When a 3.6 kg sewing head comes off its rail, it is lifted and hung up by this part on its top.

Positions are from the rear fixing screw, on the head's flat top:

- Rear: an M3 thread. Front: an M3 thread 68.5 mm ahead on the same line, where a 1.5 mm sheet already lies on the top and shares the screw.
- A hook or two fingers need a clear space 40 mm wide and 35 mm high.
- The sewing thread crosses underneath, 5 mm above the top, between 12 and 18 mm ahead of the rear screw.
- A thread tensioner 18 mm across and 40 mm high stands 36 mm ahead, 20 mm to one side of the line.
- A wall crosses the line 75.5 mm ahead.
- Load: 105 N upward, the head's weight with a factor of three for snatching.
- 150 a year.

An arch with two feet suits a hook and puts both screws in the open for a straight driver. It is 10 x 3 mm flat bar in stainless 304, drilled, then bent.

Taken as a simple beam across the 47 mm between its legs, the top sees 105 x 47 / 4 = 1,230 N mm. On a section modulus of 15 mm³ that is 82 MPa, well under the steel's yield. The 10 mm width also leaves 6 mm to the tensioner.

The inside is 85 mm high, and the upper bends have 20.5 mm inside radii, so a hook does not catch in a corner. The rear leg's inner face stands 10.5 mm ahead of its screw, just behind the thread's path.

The tensioner sets this height: it stands beside the middle of the opening, and an arch 52 mm high inside would leave only 12 mm above it, where 35 mm are needed. At 85 mm, 45 mm stay clear above it in the middle, and 36 mm at the edges of the 40 mm width, where the bends come 9 mm lower.

The front foot sits 1.5 mm higher than the rear one, to lie flat on the sheet. It ends 2.5 mm short of the wall.

The part in build123d (millimetres):

```python
"""Hanger. The rear screw is at x = -86, y = -12, and the head's flat top at z = 148; +x is ahead and +z is up."""

from typing import NamedTuple
from build123d import *

Z = Vector(0, 0, 1)
LOW = (Align.CENTER, Align.CENTER, Align.MIN)
BOTH = (-1, 1)
PITCH = {3: 0.5, 4: 0.7, 5: 0.8, 6: 1, 8: 1.25, 10: 1.5}  # ISO coarse threads
CLEAR = {3: 3.4, 4: 4.5, 5: 5.5, 8: 9, 10: 11}  # ISO 273 medium


class Hole(NamedTuple):
    """A set of equal holes: they start at spots and run along way. kind: drill, tap or ream."""
    d: float
    depth: float
    way: Vector
    spots: list
    kind: str = "drill"
    blind: bool = False
    sink: float = 0  # diameter of a 90 degree countersink
    fine: float = 0  # pitch of a fine thread

    @property
    def pitch(self):
        return self.fine or PITCH[self.d]

    @property
    def pilot(self):
        """Diameter and depth of the drill that goes first."""
        if self.kind == "tap":
            return round(round((self.d - self.pitch) * 10 + 0.01) / 10, 1), self.depth + 3 * self.pitch * self.blind
        if self.kind == "ream":
            return round(self.d - 0.2, 1), self.depth + 0.6 * self.blind
        return self.d, self.depth


CROWN = 148
COVER_T = 1.5
HANGER_XS, HANGER_TOP, HANGER_T, HANGER_W, HANGER_Y, HANGER_FOOT = (-77, -27), 234.5, 3, 10, -12, 14  # its top leaves room for a hook above the thread tensioner
HANGER_SCREW_X = -86
CAP_SCREW_X = -17.5


def at(origin, z=Z, x=None):
    """A place with its z axis, and its x axis if that matters."""
    return Plane(Vector(origin), x_dir=x, z_dir=z).location


def plug(d, length, way, spots, mode=Mode.ADD):
    """Round features that start at spots and run along way."""
    with Locations(*[at(p, way) for p in spots]):
        Cylinder(d / 2, length, align=LOW, mode=mode)


def bore(d, depth, way, spots):
    plug(d, depth, way, spots, Mode.SUBTRACT)


def countersink(mouth, d, way, spots):
    with Locations(*[at(p, way) for p in spots]):
        Cone(mouth / 2, d / 2, (mouth - d) / 2, align=LOW, mode=Mode.SUBTRACT)


def cut_holes(holes):
    for h in holes:
        bore(h.d, h.depth, h.way, h.spots)
        if h.blind and h.kind != "drill":
            bore(*h.pilot, h.way, h.spots)
        if h.sink:
            countersink(h.sink, h.d, h.way, h.spots)


def outline(corners, plane=Plane.XY):
    """A face through corners (u, v) or (u, v, radius)."""
    with BuildSketch() as sketch:
        Polygon(*[c[:2] for c in corners], align=None)
        for u, v, r in (c for c in corners if len(c) > 2 and c[2]):
            fillet(sketch.vertices().sort_by_distance((u, v, 0))[0], r)
    face = sketch.face()
    return plane * (face if face.normal_at().Z > 0 else -face)


class Fold(NamedTuple):
    """A bent strip: its middle line on plane as (u, v) or (u, v, inside radius), its thickness, its width along the plane's normal,
    the radius of its four corners, and the holes of its blank."""
    plane: Plane
    line: list
    t: float
    width: float
    corner: float
    holes: list


def fold_section(fold):
    points = [Vector(*c[:2]) for c in fold.line]
    normals = [(b - a).normalized().rotate(Axis.Z, 90) for a, b in zip(points, points[1:])]
    sides = []
    for s in BOTH:
        side = []
        for p, c, a, b in zip(points, fold.line, normals[:1] + normals, normals + normals[-1:]):
            q = p + (a + b) * (s * fold.t / 2 / (1 + a.dot(b)))
            side.append((q.X, q.Y, c[2] + fold.t * (a.cross(b).Z * s < 0) if len(c) > 2 else 0))
        sides.append(side)
    return outline(sides[0] + sides[1][::-1], fold.plane)


HANGER_R = (HANGER_XS[1] - HANGER_XS[0]) / 2 - 1.5 * HANGER_T
HANGER = Fold(Plane.XZ.offset(-HANGER_Y - HANGER_W / 2),
              [(HANGER_XS[0] - HANGER_FOOT, CROWN + HANGER_T / 2), (HANGER_XS[0], CROWN + HANGER_T / 2, HANGER_T), (HANGER_XS[0], HANGER_TOP, HANGER_R), (HANGER_XS[1], HANGER_TOP, HANGER_R),
               (HANGER_XS[1], CROWN + COVER_T + HANGER_T / 2, HANGER_T), (HANGER_XS[1] + HANGER_FOOT, CROWN + COVER_T + HANGER_T / 2)], HANGER_T, HANGER_W, 0,
              [Hole(CLEAR[3], HANGER_T, Z, [(HANGER_SCREW_X, HANGER_Y, CROWN), (CAP_SCREW_X, HANGER_Y, CROWN + COVER_T)])])

with BuildPart() as hanger:
    extrude(fold_section(HANGER), amount=HANGER_W)
    cut_holes(HANGER.holes)

result = hanger.part
```
